One of two links that tie a wearer's hand to a gimbal, here on the thumb side; five a year. From the palm's centre, x points out of the back of the hand, y away from the thumb and z toward the fingers. The hand in its strap is 88 mm wide and 41 mm thick, centred at x = 2. The gimbal's axle lies along y: its 16 mm head has its face at y = -56.3, an 11.06 mm knurled shank follows for 5.2 mm, and a 16 mm washer closes it. The pair of bearings beyond runs from y = -62.9 to -72.9, and loads on the axle come in at their middle. At the other end a mount has its face at x = 35, from z = -39 to -24 and out to y = -21.85, with 2.9 mm thread-forming screws at y = -16, z = -28 and -35. A frame turns outside, 75 mm from the palm. A hard wrist effort puts 23 N on the axle, in x or z.

The link has to pass round the hand's edge without touching it, so it is a quarter bend of 31 mm outer radius, 4.5 mm thick and 20 mm wide. Where the bend meets the back of the hand, 23 N at 38 mm gives 874 N mm, or about 13 MPa. The drop behind the hand, 8.5 by 8 mm, carries more: 23 N in z bends it at 42 mm and at 31 mm at once, which makes about 18 MPa at a corner. Printed ABS breaks at about 30 MPa along its layers, but at little more than half of that across them. On its edge, the arm would have the drop pulled across the layers, so I print it on the back of its pad, with support under the drop and the bend. The layers then run along the drop and the root of the bend, and at most about 9 MPa is left across them, where the drop meets the pad.

The hub is 19.5 mm across and 6.2 mm thick, with an 11 mm hole for the knurl. A 16.5 mm recess takes the washer and leaves 5.22 mm of plastic for the 5.2 mm shank, so the axle pinches it by 0.02 mm. The hub is faced and reamed after printing to hold that.

Behind the hand the arm drops toward the wrist and ends in a 6 mm pad on the mount. Its two screw heads are sunk 2.5 mm, and 3.5 mm remains under them.

The model, in CadQuery:

```python
"""Thumb side arm."""

import cadquery as cq

CLEAR = {2: 2.2, 2.2: 2.4, 2.5: 2.6, 2.9: 3.2, 3: 3.4, 4: 4.5, 5: 5.2}
SINK = {2: 4.2, 2.2: 4.6, 2.9: 6, 3: 6, 4: 7.6}  # counterbores
BAND_W = 20
INNER_R = 75
ARC_T = 10
HUB_D, HUB_TOP, HUB_FOOT, HUB_BORE, HUB_SQUEEZE = 19.5, -1.5, -7.7, 11, 0.02  # between the axle's head and the washer
SPOOL_SEAT_D = 16.5
AXLE_SHOULDER = -2.5
TALL_CAP_TOP = 21
END_CUP = INNER_R + ARC_T - TALL_CAP_TOP
HAND_BEND_Y, HAND_BEND_R, HAND_ARM_T, HAND_BLEND = 30, 31, 4.5, 5
HAND_DROP_Y, HAND_PAD_Y, HAND_PAD_X, HAND_PAD_Z = 22, 10, (35, 41), (-39, -24)
HAND_SCREWS = [(y, z) for y in (-16, 16) for z in (-28, -35)]
HAND_SEAT_X = 38.5


def hub_disc(d, z0, z1):
    """A disc on the hub's axis, between two heights in the hub's frame"""
    return cq.Workplane("XZ").workplane(offset=END_CUP + z0).circle(d / 2).extrude(z1 - z0)


def make_thumb_side_arm():
    inner_r, (back, pad), (low, high) = HAND_BEND_R - HAND_ARM_T, HAND_PAD_X, HAND_PAD_Z
    mid_y = -(HAND_BEND_Y + HAND_DROP_Y) / 2

    side = (
        cq.Workplane("XZ")
        .workplane(offset=HAND_DROP_Y)
        .polyline([(inner_r, low), (pad, low), (pad, high), (back, high), (back, BAND_W / 2), (inner_r, BAND_W / 2)])
        .close()
        .extrude(HAND_BEND_Y - HAND_DROP_Y)
        .edges(cq.selectors.NearestToPointSelector((back, mid_y, high)))
        .fillet(HAND_BLEND)
        .edges(cq.selectors.NearestToPointSelector((back, mid_y, BAND_W / 2)))
        .fillet(back - HAND_BEND_R - 0.5)
    )
    screw_pad = cq.Workplane("XY").box(
        pad - back, HAND_DROP_Y - HAND_PAD_Y, high - low, centered=False
    ).translate((back, -HAND_DROP_Y, low))

    section = (
        cq.Sketch()
        .push([(inner_r + HAND_ARM_T / 2, 0)])
        .rect(HAND_ARM_T, BAND_W)
        .reset()
        .vertices()
        .fillet(1)
    )
    bend = (
        cq.Workplane("XZ")
        .workplane(offset=HAND_BEND_Y)
        .placeSketch(section)
        .revolve(90, (0, 0, 0), (0, -1, 0))
    )

    # A link's hub, faced to length between the axle's head and the washer
    arm = (
        side.union(screw_pad)
        .union(bend)
        .union(hub_disc(HUB_D, HUB_FOOT, HUB_TOP))
        .cut(hub_disc(HUB_BORE, HUB_FOOT, HUB_TOP))
        .cut(hub_disc(SPOOL_SEAT_D, AXLE_SHOULDER + HUB_SQUEEZE, HUB_TOP))
        .cut(hub_disc(SPOOL_SEAT_D, HUB_FOOT - BAND_W, HUB_FOOT))
    )

    return (
        arm.copyWorkplane(cq.Workplane("YZ", origin=(pad, 0, 0)))
        .pushPoints([(y, z) for y, z in HAND_SCREWS if y < 0])
        .cboreHole(CLEAR[2.9], SINK[2.9], pad - HAND_SEAT_X)
    )


result = make_thumb_side_arm()
```
